- Stands between the lifting plate and the load disc of a warehouse vehicle, and carries the whole load.
- Datum: the lifting plate's top face, on the lift's axis.
- Below: a 30 mm aluminium plate with a 50.3 mm centre bore.
- Above: the disc's underside, 69 mm up, with a centred recess 50 mm wide and 3.5 deep. The disc is 10 mm thick and its upper face must stay flush.
- A 1.5 mm sheet with a 50.5 mm hole is clamped directly under the disc.
- Sensors hang from the disc and leave a space 200 mm across.
- Load: 5.2 kN downward, up to 100 mm off the axis.
- Weight counts, as the lift raises this part too. One per vehicle, 200 a year.

Less the clamped sheet, the column is 67.5 mm long. The off-centre load bends it with 5.2 kN x 100 mm = 520 N m. A solid 100 mm bar of aluminium 6061-T6 sees about 6.0 MPa from that and the direct load, and weighs 1.4 kg.

The diameter is set by the joints. The load's centre lies 50 mm outside the column's edge, so the disc tries to lift on the far side. Four M8 screws on a 46 mm square hold it, the far two with about 1.6 kN each. They are countersunk in the disc, and their threads are 22 mm deep. Six M8 on a 76 mm circle come up through the plate below.

A 3 mm spigot at each end centres its neighbour. The upper one passes through the sheet and still enters the disc by 1.5 mm.

The bar's outside stays as supplied under its paint: the lathe only faces and spigots both ends.

The model, in FreeCAD:

```python
"""Lift column."""

import math
import FreeCAD as App
import Part
from FreeCAD import Vector


def sin(angle):
    return math.sin(math.radians(angle))


def cos(angle):
    return math.cos(math.radians(angle))


def four(x, y):
    return [(x, y), (-x, y), (-x, -y), (x, -y)]


def circle_of(d, count, first=0):
    return [(d / 2 * cos(first + 360 * k / count), d / 2 * sin(first + 360 * k / count)) for k in range(count)]


Z = Vector(0, 0, 1)
PITCH = {3: 0.5, 4: 0.7, 5: 0.8, 6: 1, 8: 1.25, 10: 1.5, 12: 1.75}
COVER_Z = 306
COVER_T = 4
DISC_T = 10
DISC_PROUD = 4
DISC_SCREWS = four(23, 23)
GRIP_T = 2
CUP_T = 1.5
STROKE = 60
CARRIAGE_LOW = 203
CARRIAGE_T = 30
COLUMN_D, SPIGOT_D, SPIGOT_L, COLUMN_SCREWS = 100, 50, 3, circle_of(76, 6)
CARRIAGE_Z = CARRIAGE_LOW + STROKE
DISC_TOP = COVER_Z + COVER_T + DISC_PROUD + STROKE
DISC_Z = DISC_TOP - GRIP_T - DISC_T
COLUMN_L = DISC_Z - CUP_T - CARRIAGE_Z - CARRIAGE_T


def level(points, z):
    return [Vector(x, y, z) for x, y in points]


def drill(part, points, along, d, depth):
    return part.cut([Part.makeCylinder(d / 2, depth, p, along) for p in points])


def blind_tap(part, points, along, m, depth):
    part = drill(part, points, along, m, depth)
    return drill(part, points, along, round(m - PITCH[m] + 0.01, 1), depth + 3 * PITCH[m])


def half_section(points):
    """The section of a round piece, from (diameter, z) corners."""
    corners = [Vector(d / 2, 0, z) for d, z in points]
    return Part.Face(Part.makePolygon(corners + corners[:1]))


def column_section():
    top, d = COLUMN_L, SPIGOT_D - 0.05
    return [(0, top + SPIGOT_L), (d - 1, top + SPIGOT_L), (d, top + SPIGOT_L - 0.5), (d, top), (COLUMN_D - 2, top), (COLUMN_D, top - 1),
            (COLUMN_D, 1), (COLUMN_D - 2, 0), (d, 0), (d, 0.5 - SPIGOT_L), (d - 1, -SPIGOT_L), (0, -SPIGOT_L)]


def make_lift_column():
    part = half_section(column_section()).revolve(Vector(0, 0, 0), Z, 360)
    part = blind_tap(part, level(DISC_SCREWS, COLUMN_L), -Z, 8, 22)
    part = blind_tap(part, level(COLUMN_SCREWS, 0), Z, 8, 23)
    return part


result = make_lift_column()
Part.show(result)
```
